Each thruster of an underwater vehicle has a dry electric motor behind an aluminium neck that stands in the water. This part joins motor to neck, keeps them in line and passes on the motor's heat. 480 are needed a year.

Datum: the end face of the neck's sleeve, on the shaft's axis.
- Sleeve: 46 mm bore, 52 mm outside. Three M3 countersunk screws come through its wall, 120° apart, 4 mm inside the datum.
- Motor: 52 mm diameter, its face 2 mm outside the datum. It has a centring boss of 18 mm diameter, 2 mm high, and two M4 threads, 8 mm deep, on a 35 mm circle.
- A coupling of 16 mm diameter turns on the axis, up to 1 mm inside the datum.
- Torque: 0.34 N m steady, 0.5 N m at peak.
- Heat: 37 W at the rated load.
- The part may reach 15 mm into the sleeve.

Alignment and heat decide this piece; the torque is slight. At 23 mm radius, 0.5 N m is only 22 N, shared by three screws.

It is a ring turned from aluminium 6061, which leads the motor's 37 W to the neck and so to the water. The part that plugs into the sleeve is 45.96 mm in diameter and 8 mm long, so the ring sits at most 0.02 mm off centre; the motor's boss adds up to 0.05 mm in its own bore. This register and the 18.1 mm bore for the motor's boss are turned in one chucking, which keeps them true to each other. The same bore clears the coupling by about 1 mm all round.

A flange 2 mm thick and 52 mm wide stops against the sleeve's end, sets the motor's face and adds contact for the heat.

Two 4.5 mm holes take the motor's M4 screws. The three M3 threads run inward from the rim, 6.5 mm deep, and are turned away from those holes so that none meet.

CAD program (CadQuery, mm):

```python
"""Motor mount. z runs along the shaft toward the motor; the datum, the end face of the neck's sleeve, lies on z = 24."""

import cadquery as cq

PITCH = {3: 0.5, 4: 0.7, 5: 0.8}
CLEARANCE = {2: 2.4, 3: 3.4, 4: 4.5}
BREAK = 0.3  # broken edge
LEAD_IN = 0.5
MOUNT_D, MOUNT_Z, MOUNT_FLANGE_Z, MOUNT_SCREW_Z, MOUNT_SCREW_START = 46, 16, 24, 20, 90
MOUNT_THREAD_DEPTH = 6.5
MOTOR_Z = 26
MOTOR_D = 52
MOTOR_BOSS_D = 18
MOTOR_PCD = 35


def tapped(size, depth):
    """Room of a blind tapped hole, down from z = 0: the thread at its major diameter, the tap drill and its point."""
    core, drilled = size - PITCH[size], depth + 3 * PITCH[size]
    return (
        cq.Workplane("XZ")
        .polyline([
            (0, 0),
            (size / 2, 0),
            (size / 2, -depth),
            (core / 2, -depth),
            (core / 2, -drilled),
            (0, -drilled - 0.18 * core),
        ])
        .close()
        .revolve(360, (0, 0, 0), (0, 1, 0))
    )


seat = MOUNT_D - 0.04
mount = (
    cq.Workplane("XY", origin=(0, 0, MOUNT_Z))
    .circle(seat / 2)
    .extrude(MOUNT_FLANGE_Z - MOUNT_Z)
    .faces(">Z")
    .workplane()
    .circle(MOTOR_D / 2)
    .extrude(MOTOR_Z - MOUNT_FLANGE_Z)
    .faces(">Z")
    .workplane()
    .hole(MOTOR_BOSS_D + 0.1)
)
mount = mount.faces(">Z").edges().chamfer(BREAK)
mount = mount.faces("<Z").edges(cq.selectors.RadiusNthSelector(0)).chamfer(BREAK)
mount = mount.faces("<Z").edges(cq.selectors.RadiusNthSelector(-1)).chamfer(LEAD_IN)

mount = (
    mount.faces(">Z")
    .workplane(origin=(0, 0, MOTOR_Z))
    .pushPoints([(MOTOR_PCD / 2, 0), (-MOTOR_PCD / 2, 0)])
    .hole(CLEARANCE[4])
)

screw = (
    tapped(3, MOUNT_THREAD_DEPTH)
    .rotate((0, 0, 0), (0, 1, 0), 90)
    .translate((MOUNT_D / 2, 0, MOUNT_SCREW_Z))
)
for k in range(3):
    mount = mount.cut(screw.rotate((0, 0, 0), (0, 0, 1), MOUNT_SCREW_START + 120 * k))

result = mount
```
